- Guides 1.75 mm filament past a toothed wheel on a stepper, and carries the lever that presses it there.
- Datum: centre of the motor's face; shaft along −X, panel toward +Y, Z up.
- Motor: pilot 22 x 2, M3 threads 4.5 deep on a 31 mm square; may reach 60 °C.
- Wheel: 13 mm across, X −7.5 to −19.5.
- Filament: upright at X −16.5, Y −7.3, pushed upward with 40 N. A 4 mm tube in an M6 push fitting at each end.
- Lever: X −7.75 to −25.25, Y −21 to −11, Z −20.5 to 26.5. Its sleeve stands at X −7.5 on a 7 x 0.5 washer, over the motor's thread at Y −15.5, Z −15.5. Two M3 screws along Y pull it in, at X −11.5 and −21.5, Z 19. The lever's roller, 16 across and 5 wide, is centred on X −16.5, Y −16.15, Z 0, and so reaches in to Y −8.15 between the guide blocks.
- Panel: at Y 24, M4 screws at X −16.5, Z ±23.5.
- 50 a year.

Filament under 40 N must not escape between wheel and guide. The guide blocks therefore end 6 mm from the nip. The upper 2.4 mm bore opens in a 4.2 mm funnel that catches a curled end, so it holds the filament from 8.5 mm on. Over that length straight filament of 3 GPa buckles only at about π²EI/L² = 190 N.

The body is a 7.5 mm plate on the motor with two guide blocks, one below and one above the wheel. A 14 mm bore gives the wheel 0.5 mm all round. Three motor screws sit on 4 mm seats. The fourth holds the lever, whose washer lies in a 0.5 mm recess so that its sleeve stands at X −7.5.

The ports reach out to Z ±36, and the upper one clears the lever's end by 1 mm. The fittings, the two screws that pull the lever in and the panel screws go into heat-set inserts.

PETG stands the motor's warmth. It prints on the motor's face, where a 45° cone between pilot and wheel bore saves supports.

The part in build123d (millimetres):

```python
"""Feeder body."""

import math
from build123d import *

LEAD_IN = 0.5
M3_CLEAR = 3.4
M3_INSERT, M4_INSERT, M6_INSERT = (4, 4), (5.6, 6), (8, 6)  # hole and length; the knurl, 0.7 wider, melts into the wall
INSERT_ROOM = 4
M3_HEAD_ROOM = 6.5
PUSH_FIT = 0.3
M3_WASHER_D = 7
M3_WASHER_T = 0.5
MOTOR_HOLES = 31
PILOT_H = 2
PILOT_HOLE = 22.4
MOTOR_SCREW_SEAT = 4  # an M3x8 ends 0.5 off the floor of the motor's thread
MOTOR_CORNERS = [(i * MOTOR_HOLES / 2, j * MOTOR_HOLES / 2) for i in (-1, 1) for j in (-1, 1)]
FITTING_DRILL = (5, 7)
PANEL_BACK = 186
FEEDER_AT = (106, 162, 319)
FEEDER_PLATE_T, FEEDER_FRONT, FEEDER_HALF_H = 7.5, -20, 29
FEEDER_BACK = PANEL_BACK - FEEDER_AT[1]
FEEDER_MOUNT_ZS = (-23.5, 23.5)
FILAMENT_D, FILAMENT_X, FILAMENT_BITE = 1.75, -16.5, 0.1
WHEEL_MODULE = 0.5
WHEEL_TEETH = 24
WHEEL_D = WHEEL_MODULE * (WHEEL_TEETH + 2)
FILAMENT_Y = -(WHEEL_D + FILAMENT_D) / 2 + FILAMENT_BITE
GUIDE_FRONT, GUIDE_GAP, GUIDE_W, GUIDE_BORE, FEEDER_CORNER_R = -10, 12, 19, 2.4, 2
FUNNEL_D, FUNNEL_L, WHEEL_ROOM = 4.2, 2.5, WHEEL_D + 1
PORT_Z, PORT_W = 36, 13  # inlet and outlet
LEVER_ZS = (-20.5, 26.5)
LEVER_PIVOT = MOTOR_CORNERS[0]
PAD_Z = 19
PAD_SCREW_PITCH = 10
PAD_SCREW_XS = [FILAMENT_X + k * PAD_SCREW_PITCH / 2 for k in (-1, 1)]
PIN_PITCH = 2.54
UP = (Align.CENTER, Align.CENTER, Align.MIN)
X, Y, Z = Vector(1, 0, 0), Vector(0, 1, 0), Vector(0, 0, 1)


def facing(point, axis, x_dir=None):
    """The place at point whose Z lies along axis."""
    return Location(Plane(point, x_dir=x_dir or (Y if abs(Vector(axis).X) > 0.9 else X), z_dir=axis))


def peg(point, axis, d, length, mode=Mode.ADD):
    """A cylinder from point along axis."""
    with Locations(facing(point, axis)):
        Cylinder(d / 2, length, align=UP, mode=mode)


def hole(point, axis, d, depth, lead_in=0):
    """A flat-bottomed hole from point along axis, its mouth chamfered by lead_in."""
    peg(point, axis, d, depth, Mode.SUBTRACT)
    if lead_in:
        with Locations(facing(point, axis)):
            Cone(d / 2 + lead_in, d / 2, lead_in, align=UP, mode=Mode.SUBTRACT)


def drill_point(d):
    return d / 2 / math.tan(math.radians(59))


def drilled_hole(point, axis, d, depth, lead_in=0):
    """A blind hole from point along axis, which ends in the drill's point."""
    hole(point, axis, d, depth, lead_in)
    with Locations(facing(Vector(point) + axis * depth, axis)):
        Cone(d / 2, 0, drill_point(d), align=UP, mode=Mode.SUBTRACT)


def row(count, pitch=PIN_PITCH):
    """Even places about 0."""
    return [(k - (count - 1) / 2) * pitch for k in range(count)]


left = FILAMENT_X - GUIDE_W / 2
with BuildPart() as body:
    with BuildSketch(Plane.YZ):
        with Locations((FEEDER_FRONT, 0)):
            RectangleRounded(FEEDER_BACK - FEEDER_FRONT, 2 * FEEDER_HALF_H, FEEDER_CORNER_R, align=(Align.MIN, Align.CENTER))
    extrude(amount=-FEEDER_PLATE_T)
    with BuildSketch(Plane.YZ):  # filament guides under and over the wheel
        with Locations((GUIDE_FRONT, 0)):
            RectangleRounded(FEEDER_BACK - GUIDE_FRONT, 2 * FEEDER_HALF_H, FEEDER_CORNER_R, align=(Align.MIN, Align.CENTER))
        port_h = PORT_Z - LEVER_ZS[1] - 1
        with Locations([(FILAMENT_Y, z) for z in row(2, 2 * PORT_Z - port_h)]):
            Rectangle(PORT_W, port_h)
        Rectangle(4 * FEEDER_BACK, GUIDE_GAP, mode=Mode.SUBTRACT)
    extrude(amount=left)
    hole((0, 0, 0), -X, PILOT_HOLE, PILOT_H + LEAD_IN)  # NEMA 17
    hole((-PILOT_H - LEAD_IN, 0, 0), -X, WHEEL_ROOM, -left, (PILOT_HOLE - WHEEL_ROOM) / 2)
    hole((-FEEDER_PLATE_T, *LEVER_PIVOT), X, M3_WASHER_D + PUSH_FIT, M3_WASHER_T)  # the lever's sleeve stands on a washer
    for corner in MOTOR_CORNERS:
        hole((0, *corner), -X, M3_CLEAR, FEEDER_PLATE_T)
        if corner != LEVER_PIVOT:
            hole((-MOTOR_SCREW_SEAT, *corner), -X, M3_HEAD_ROOM, -left)
    hole((FILAMENT_X, FILAMENT_Y, -PORT_Z), Z, GUIDE_BORE, 2 * PORT_Z)
    for side in (-1, 1):  # the fittings' inserts; the tubes seat in the cones
        hole((FILAMENT_X, FILAMENT_Y, side * PORT_Z), -side * Z, M6_INSERT[0], FITTING_DRILL[1])
        drilled_hole((FILAMENT_X, FILAMENT_Y, side * PORT_Z), -side * Z, *FITTING_DRILL)
    with Locations((FILAMENT_X, FILAMENT_Y, GUIDE_GAP / 2)):  # this funnel catches a curled end
        Cone(FUNNEL_D / 2, GUIDE_BORE / 2, FUNNEL_L, align=UP, mode=Mode.SUBTRACT)
    for x in PAD_SCREW_XS:
        hole((x, GUIDE_FRONT, PAD_Z), Y, M3_INSERT[0], M3_INSERT[1] + INSERT_ROOM)
    for z in FEEDER_MOUNT_ZS:
        hole((FILAMENT_X, FEEDER_BACK, z), -Y, M4_INSERT[0], M4_INSERT[1] + INSERT_ROOM)

result = body.part
```
